The two outer packs of a servo motor's eight-pole rotor are each a 15 mm stack of this piece.

- Stator bore 100 mm; smallest air gap 0.5 mm. The field should fade toward the pole edges.
- Eight magnets a pack, 27 mm radially by 11 mm thick, 21.5 g, magnetised through their thickness, stand like spokes every 45°.
- Steel shaft, 32 mm across, with a key that reaches 18.5 mm from the axis; little flux may leak into it.
- Eight straight rods, 7.03 mm, on a 74 mm circle, tie all packs together. The front pack's poles are turned 5.5° back from the middle pack's and the rear pack's 5.5° forward.
- One design should serve both packs.
- 3,000 rpm; the magnets must not fly out.
- 300,000 a year.

I stamp it from 0.5 mm M400-50A: 30 layers make the 15 mm pack.

- The rod holes lie 5.5° off the poles' middles. Turned over, the same sheet has the opposite offset, so one die serves both packs. The holes are 7.12 mm, for easy stacking.
- The pole faces have a 32 mm radius on a 99 mm rotor. The gap grows from 0.5 mm at the middle to about 1.6 mm at the edges.
- The bore is 38 mm, 3 mm clear of the shaft, and just clears the key.
- A bridge under each magnet links the poles. It is 0.7 mm at its thinnest, so it saturates and wastes little flux. Pole and magnet pull with about 8.8 N a sheet, which puts 8.8 / (2 sin 22.5°) = 11.5 N on 0.35 mm², or 33 MPa.
- Hooks narrow each 11.15 mm slot to 9 mm at the rim and keep the magnet in.

The model, in CadQuery:

```python
"""Rotor sheet. For the front pack and, turned over, for the rear one."""

import math
import cadquery as cq

SHEET_T = 0.5
POLES = 8
ROTOR_D = 99
POLE_FACE_R = 32
ROTOR_AF = 2 * ((ROTOR_D / 2 - POLE_FACE_R) * math.cos(math.pi / POLES) + POLE_FACE_R)
ROTOR_BORE = 38
LINK_W = 0.7  # under each magnet: narrow, so that it saturates and wastes little flux
MAGNET_R0 = ROTOR_BORE / 2 + LINK_W
MAGNET_W = 27
MAGNET_R1 = MAGNET_R0 + MAGNET_W + 0.3
MAGNET_T = 11
HOOK_GAP = 9
SKEW_STEPS = [-5.5, 0, 5.5]  # three packs, turned against each other on straight rods, smooth the torque
ROD_D = 7
ROD_PCD = 74


def polar(r, angle):
    return (r * math.cos(math.radians(angle)), r * math.sin(math.radians(angle)))


def on_circle(diameter, angles):
    return [polar(diameter / 2, a) for a in angles]


def octagon_points(across):
    return on_circle(across / math.cos(math.pi / 8), [22.5 + 45 * k for k in range(8)])


POLE_ANGLES = [360 / POLES * (k + 0.5) for k in range(POLES)]
ROD_HOLE = ROD_D + 0.12


def magnet_slot_points():
    half = MAGNET_T / 2 + 0.075
    side = [(MAGNET_R0, half), (MAGNET_R1, half), (MAGNET_R1, HOOK_GAP / 2), (ROTOR_D / 2, HOOK_GAP / 2)]
    return [(x, -y) for x, y in side] + side[::-1]


skew = SKEW_STEPS[-1]

magnet_slot = (
    cq.Workplane("XY")
    .polyline(magnet_slot_points())
    .close()
    .extrude(SHEET_T)
    .edges("|Z")
    .fillet(0.3)
)

rod_holes = (
    cq.Workplane("XY")
    .pushPoints(on_circle(ROD_PCD, [a + skew for a in POLE_ANGLES]))
    .circle(ROD_HOLE / 2)
    .extrude(SHEET_T)
)

sheet = (
    cq.Workplane("XY")
    .polyline(octagon_points(ROTOR_AF))
    .close()
    .extrude(SHEET_T)
    .edges("|Z")
    .fillet(POLE_FACE_R)
    .cut(cq.Workplane("XY").circle(ROTOR_BORE / 2).extrude(SHEET_T))
    .cut(rod_holes)
)

for k in range(POLES):
    sheet = sheet.cut(magnet_slot.rotate((0, 0, 0), (0, 0, 1), 360 / POLES * k))

result = sheet
```
